Two nested coil springs push on this part inside a balancing cylinder, and it passes their force to a hollow rod. The face they rest on is the datum. The outer spring measures 166 outside and 134 inside, the inner one 120 and 96. Squeezed fully they press with 6.0 and 3.8 kN. The rod, 56 mm outside with a 40 bore, leaves through the middle of the springs and is pulled away from your part by the same 9.8 kN. A fixed guide tube of 33.5 mm runs through the centre into the rod. It carries a 39.7 mm bush on its end, which has to pass through your part at assembly. The barrel's bore is 180 mm and isn't machined, so keep off it. The stroke is 205 mm, many times an hour. Each robot has two, so 2,000 a year.

The load is a ring of force on a disc held at its middle. A disc 16 mm thick sees about 15 MPa where it meets the boss, so plain S355 does, and it can be welded to the rod. It is turned from bar or a sawn disc.

The outside is 174 mm: the outer spring rests fully on it while it is central, and 3 mm of air remains to the rough barrel. A boss of 94 mm, 8 high, stands inside the inner spring and keeps it central. A ring on the spring face between the two springs, 124 mm inside, 132 outside and 5 high, does that for the outer spring, with 1 mm of room a side. Without it, that spring has 7 mm of room to the barrel, so it can hang 3 mm over the edge and rub on the rough bore. The designer of the wall at the springs' other end is asked for the same ring there.

The rod enters a 56.2 mm socket, 16 deep, from the spring side, and stops on a floor 8 mm thick. As the springs try to pull the two apart, the weld round the rod carries everything. With 3 mm of throat that is 9,800/(π × 56 × 3) = 19 MPa.

The floor has a 40 mm hole, the same as the rod's bore, so the guide tube passes with 3 mm of room all round. The bush on its end has only 0.15 mm a side as it goes through, so the hole mustn't come out smaller. The steel is left oiled.

CAD program (build123d, mm):

```python
"""Piston. z = 0 is the face away from the springs; they rest on the face at z = 16."""

import math
from collections import namedtuple
from build123d import *

Z = Vector(0, 0, 1)
LIFT = 6
LEAD = 0.4
RAMP_ANGLE = 30  # lead-in for the lip of a shaft seal, DIN 3760
TAPER = 1.5  # length of the lead-in to a seat that is only a little larger than its shaft
PITCH = {3: 0.5, 4: 0.7, 5: 0.8, 6: 1, 8: 1.25, 10: 1.5, 12: 1.75, 16: 2, 20: 2.5, 24: 3, 30: 3.5}
CYLINDER_D = 190
CYLINDER_WALL = 5
ROD_D = 56
ROD_BORE = 40
PISTON_T = 16


def polar(r, angle, x=0, y=0):
    return x + r * math.cos(math.radians(angle)), y + r * math.sin(math.radians(angle))


def ring(d, count, start=0, x=0, y=0):
    """Points on a bolt circle."""
    return [polar(d / 2, start + 360 * k / count, x, y) for k in range(count)]


def belt(circles, inset=0):
    """The outline drawn taut round circles (x, y, r), listed anticlockwise; one with a negative r presses on it from outside."""
    circles, ways, edges = [(x, y, r - inset) for x, y, r in circles], [], []
    for (x0, y0, r0), (x1, y1, r1) in zip(circles, circles[1:] + circles[:1]):
        ways.append(math.degrees(math.atan2(y1 - y0, x1 - x0) - math.acos((r0 - r1) / math.hypot(x1 - x0, y1 - y0))))
    for k, (x, y, r) in enumerate(circles):
        start, sweep, (x1, y1, r1) = ways[k - 1], (ways[k] - ways[k - 1]) % 360 - 360 * (r < 0), circles[(k + 1) % len(circles)]
        edges.append(Edge.make_three_point_arc(*(polar(r, start + sweep * f, x, y) for f in (0, 0.5, 1))))
        edges.append(Edge.make_line(polar(r, ways[k], x, y), polar(r1, ways[k], x1, y1)))
    return Face(Wire(edges))


def spun(points, plane=Plane.XY):
    """A body turned about the plane's z from points (r, z)."""
    return plane * Solid.revolve(Face(Wire.make_polygon([(r, 0, z) for r, z in points])), 360, Axis.Z)


def block(x0, x1, y0, y1, z0, z1):
    return Solid.make_box(x1 - x0, y1 - y0, z1 - z0, Plane((x0, y0, z0)))


Turned = namedtuple("Turned", "outer inner start track flare", defaults=((), 0, None, None))


def ramp_length(depth):
    return depth / math.tan(math.radians(RAMP_ANGLE))


def contour(steps, start=0, inside=False, track=None, flare=None):
    """Points (r, z) along such steps, with a lead-in chamfer on every proud edge, and a taper where a shaft grows only a little."""
    points, z, way = [], start, -1 if inside else 1
    for k, (d, length) in enumerate(steps):
        if d == flare:
            points.append((d / 2, z + length * bool(k)))
            z += length
            continue
        drops = [way * (d - steps[j][0]) / 2 * (steps[j][0] != flare) if 0 <= j < len(steps) else 9 for j in (k - 1, k + 1)]
        first, last = (d and drop > 1.5 * LEAD for drop in drops)
        deep = long = LEAD
        if track and 0 <= d - track[0] <= 1:
            deep = track[1] + (d - track[0]) / 2
            long = ramp_length(deep)
        points += [(d / 2 - way * deep, z), (d / 2, z + long)] if first else [(d / 2, z + TAPER * (0 < drops[0] and not inside))]
        z += length
        points += [(d / 2, z - long), (d / 2 - way * deep, z)] if last else [(d / 2, z)]
    return points


def half_section(piece):
    """The sketch that is revolved about z."""
    outer = contour(piece.outer, piece.start, track=piece.track)
    face = Face(Wire.make_polygon([(r, 0, z) for r, z in [(0, outer[0][1]), *outer, (0, outer[-1][1])]]))
    if piece.inner:
        inner = contour(piece.inner, piece.start, inside=True, flare=piece.flare)
        face -= Face(Wire.make_polygon([(r or -1, 0, z) for r, z in [(-2, inner[0][1]), *inner, (-2, inner[-1][1])]]))
    return face


Flat = namedtuple("Flat", "name plane w h lift", defaults=(LIFT,))
Flank = namedtuple("Flank", "name plane x w depth")
Rim = namedtuple("Rim", "name plane circles width")
Seat = namedtuple("Seat", "name plane d inner lift at", defaults=(0, LIFT, ((0, 0),)))
Bore = namedtuple("Bore", "name plane d depth cored fit", defaults=(0, True))
Spigot = namedtuple("Spigot", "name plane d depth outer ramp", defaults=(0,))
Tapped = namedtuple("Tapped", "name plane at d depth through", defaults=(False,))
Keyseat = namedtuple("Keyseat", "name plane length width depth")
ArcSlot = namedtuple("ArcSlot", "name plane r start end width depth")


def drill_depth(f):
    """Full-diameter depth of the drill under a tap or reamer."""
    if isinstance(f, Tapped):
        return f.depth + (1 if f.through else 3 * PITCH[f.d])
    return f.depth + 2 * f.reamed


def drill_point(r, deep):
    chisel = min(0.1 * r, 0.2)
    return [(r, -deep), *((x, -deep - 0.36 * (r - chisel)) for x in (chisel, 0))]


def slot_outline(f):
    half, middle = f.width / 2, (f.start + f.end) / 2
    sides = [[polar(f.r + s * half, a) for a in (f.start, middle, f.end)] for s in (-1, 1)]
    ends = [[polar(half, a + way * turn, *polar(f.r, a)) for turn in (0, 90, 180)] for a, way in ((f.start, -1), (f.end, 1))]
    return Wire([Edge.make_three_point_arc(*arc) for arc in (sides[0], ends[1], sides[1], ends[0])])


def waste(f):
    """The metal that a feature takes away."""
    if isinstance(f, Flat):
        return [f.plane * block(-f.w / 2, f.w / 2, -f.h / 2, f.h / 2, 0, f.lift)]
    if isinstance(f, Flank):
        return [f.plane * block(f.x, f.x + 20, -f.w / 2, f.w / 2, -f.depth, LIFT)]
    if isinstance(f, Rim):
        return [f.plane * Solid.extrude(belt(f.circles, -2), Z * LIFT)]
    if isinstance(f, Seat):
        return [spun([(f.inner / 2, 0), (f.d / 2, 0), (f.d / 2, f.lift), (f.inner / 2, f.lift)], f.plane.location * Pos(*p)) for p in f.at]
    if isinstance(f, Keyseat):
        reach = (f.length - f.width) / 2
        return [f.plane * (Pos(0, 0, 1) * Solid.extrude(belt([(-reach, 0, f.width / 2), (reach, 0, f.width / 2)]), Z * -(f.depth + 1)))]
    if isinstance(f, ArcSlot):
        return [f.plane * Solid.extrude(Face(slot_outline(f)), Z * -f.depth)]
    r = f.d / 2
    if isinstance(f, Bore):
        return [spun([(0, 0.2), (r + (LEAD + 0.2) * f.fit, 0.2), (r, -LEAD), (r, -f.depth), (0, -f.depth)], f.plane)]
    if isinstance(f, Spigot):
        lead = [(r - f.ramp - 0.1, ramp_length(0.1)), (r, -ramp_length(f.ramp))] if f.ramp else [(r - LEAD - 0.2, 0.2), (r, -LEAD)]
        return [spun([*lead, (r, -f.depth), (f.outer / 2, -f.depth), (f.outer / 2, lead[0][1])], f.plane)]
    deep = drill_depth(f)
    if isinstance(f, Tapped):
        core = r - PITCH[f.d] / 2
        points = [(r, 1), (r, -deep), (0, -deep)] if f.through else [(r, 1), (r, -f.depth), (core, -f.depth), *drill_point(core, deep)]
    else:
        points = ([(f.head / 2, 1), (f.head / 2, -f.sunk), (r, -f.sunk)] if f.head else [(r, 1)]) + drill_point(r, deep)
    return [spun([(0, 1), *points], f.plane.location * Pos(*p)) for p in f.at]


def machine(features):
    """Cuts the features from the piece that is being built."""
    if features:
        add([cut for f in features for cut in waste(f)], mode=Mode.SUBTRACT)


def hexagon(flats, start, end, mode=Mode.ADD):
    extrude(Face(Wire.make_polygon([(*p, start) for p in ring(flats / math.cos(math.pi / 6), 6)])), end - start, dir=Z, mode=mode)


def turned(piece, *features, socket=None):
    with BuildPart() as part:
        revolve(half_section(piece), Axis.Z)
        machine(features)
        if socket:
            hexagon(*socket, Mode.SUBTRACT)
    return part.part


CYLINDER_BORE = CYLINDER_D - 2 * CYLINDER_WALL
PISTON = Turned([(CYLINDER_BORE - 6, PISTON_T), (94, 8)], [(ROD_BORE, 8), (ROD_D + 0.2, PISTON_T)])
SPRING_RING = Turned([(132, 6)], [(124, 6)], PISTON_T - 1)  # keeps the outer spring central; 5 high, and drawn 1 into the disc

result = turned(PISTON) + turned(SPRING_RING)
```
